The left wing panel of our drone ends open at y 1,540 and needs a closing tip, 150 a year. Axes in millimetres: x forward from the main spar, y outboard, z from the chord line.

At the joint the section runs from x 40 to −175. Its top crests 20.0 above the chord, 69 behind the nose, and ends in a straight 9° slope over the last 77. Its underside is 6.7 below the chord from 43 behind the nose, then rises at 2° to a trailing edge 1.6 thick. The skin is 0.45 thick, and the foam core inside stops at y 1,533.

The tip should let the wing fade out smoothly and not hook grass. It may reach about y 1,600, for a span of 3,200. Air load is about 5 N. Sun, rain, −20 to 50 °C.

A hollow, double-curved end with a joint collar is a natural piece for printing: PA12 powder needs no tool, and loose powder leaves through the open root.

Outside, five sections blend from the panel's own to a small one at y 1,597. The chord falls from 215 to 74 mm and the nose moves back from x 40 to −98, so the leading edge sweeps back in a curve and sheds grass. The sections also drop 13 mm and bank 28°.

The wall starts at about 1 mm, ample for 5 N. Along x it deepens at the leading edge, to 4 mm at y 1,589, but the edge runs only 13° off x there, so square to the surface the wall is 4 × sin 13° = 0.9 mm. The edge is thus no thicker towards the end, where knocks come.

For the joint a collar reaches 6 mm into the panel and stops 1 mm short of the core. It lies 0.6 mm inside the outer surface: 0.45 for the skin and 0.15 for glue. Its own wall is 1.8 mm.

The model, in CadQuery:

```python
"""Left wing tip."""

from math import cos, radians, tan
import cadquery as cq

UPPER, LOWER = 1, -1
BOND = 0.15  # epoxy line
SPAN, CENTRE_HALF, PANEL_END = 3200, 600, 1540
ROOT_CHORD, ROOT_NOSE, TIP_CHORD, TIP_NOSE = 440, 120, 215, 40
INCIDENCE = 2
SKIN = 0.45
TRAILING_EDGE, WEDGE = 1.6, 11  # every section ends in the same straight wedge
TIP_ROWS = [(SPAN / 2 - PANEL_END, 0, 0, TIP_NOSE, TIP_CHORD), (40, -1, -6, 28, 200), (23, -4, -14, 0, 171), (11, -8, -22, -44, 127), (3, -13, -28, -98, 74)]


def flank(nose, chord, inset, way, rise, crest, flat, slope):
    """One side of a section in XZ, from the leading edge over its crest into the straight wedge."""
    grade, tail = tan(radians(slope)), nose - chord
    short = max(inset, (2 * inset + 0.6 - TRAILING_EDGE) / tan(radians(WEDGE)))
    blend = 0.35 * (chord - crest - flat)
    top = way * (rise - inset)

    def point(x, z):
        return cq.Vector(x, 0, z)

    def wedge(run):
        return point(tail + run, way * (TRAILING_EDGE / 2 + run * grade - inset / cos(radians(slope))))

    return [
        cq.Edge.makeBezier([point(nose - inset, 0), point(nose - inset, way * (0.38 * rise - 0.85 * inset)), point(nose - 0.35 * crest - inset, top), point(nose - crest, top)]),
        cq.Edge.makeBezier([point(nose - crest, top), point(nose - crest - blend, top), wedge(flat + blend), wedge(flat)]),
        cq.Edge.makeLine(wedge(flat), wedge(short)),
    ]


def wing_flank(nose, chord, inset, way):
    """12% thick, with a flat underside that rises at INCIDENCE to the tail, and lies level once the wing is set at that angle."""
    if way == UPPER:
        return flank(nose, chord, inset, way, 0.093 * chord, 0.32 * chord, min(85, 0.36 * chord), WEDGE - INCIDENCE)
    return flank(nose, chord, inset, way, TRAILING_EDGE / 2 + 0.785 * chord * tan(radians(INCIDENCE)), 0.2 * chord, 0.77 * chord, INCIDENCE)


def closed(upper, lower):
    return cq.Wire.assembleEdges([*upper, cq.Edge.makeLine(upper[-1].endPoint(), lower[-1].endPoint()), *lower[::-1]])


def planform(y):
    """Nose and chord of the outer panel at y."""
    part = (y - CENTRE_HALF) / (PANEL_END - CENTRE_HALF)
    return ROOT_NOSE + part * (TIP_NOSE - ROOT_NOSE), ROOT_CHORD + part * (TIP_CHORD - ROOT_CHORD)


def wing_section(inset=0, nose=ROOT_NOSE, chord=ROOT_CHORD):
    return closed(wing_flank(nose, chord, inset, UPPER), wing_flank(nose, chord, inset, LOWER))


def panel_body(inset, start, end):
    return cq.Solid.makeLoft([wing_section(inset, *planform(y)).moved(cq.Location((0, y, 0))) for y in (start, end)], True)


def tip_body(inset):
    sections = []
    for k, (inside, z, bank, nose, chord) in enumerate(TIP_ROWS):
        closing = 1.5 * inset * ((k == 0) - (k == len(TIP_ROWS) - 1))
        place = cq.Location((0, SPAN / 2 - inside, z), (1, 0, 0), bank) * cq.Location((0, closing, 0))
        sections.append(wing_section(inset, nose - k * inset, chord - k * inset).moved(place))
    return cq.Solid.makeLoft(sections)


def make_left_wing_tip():
    opening = wing_section(2.4, TIP_NOSE, TIP_CHORD).moved(cq.Location((0, PANEL_END - 7, 0)))
    return (
        cq.Workplane(obj=tip_body(0))
        .union(cq.Workplane(obj=panel_body(SKIN + BOND, PANEL_END - 6, PANEL_END)))
        .cut(cq.Workplane(obj=cq.Solid.extrudeLinear(opening, [], cq.Vector(0, 10, 0))))
        .cut(cq.Workplane(obj=tip_body(1)))
    )


result = make_left_wing_tip()
```
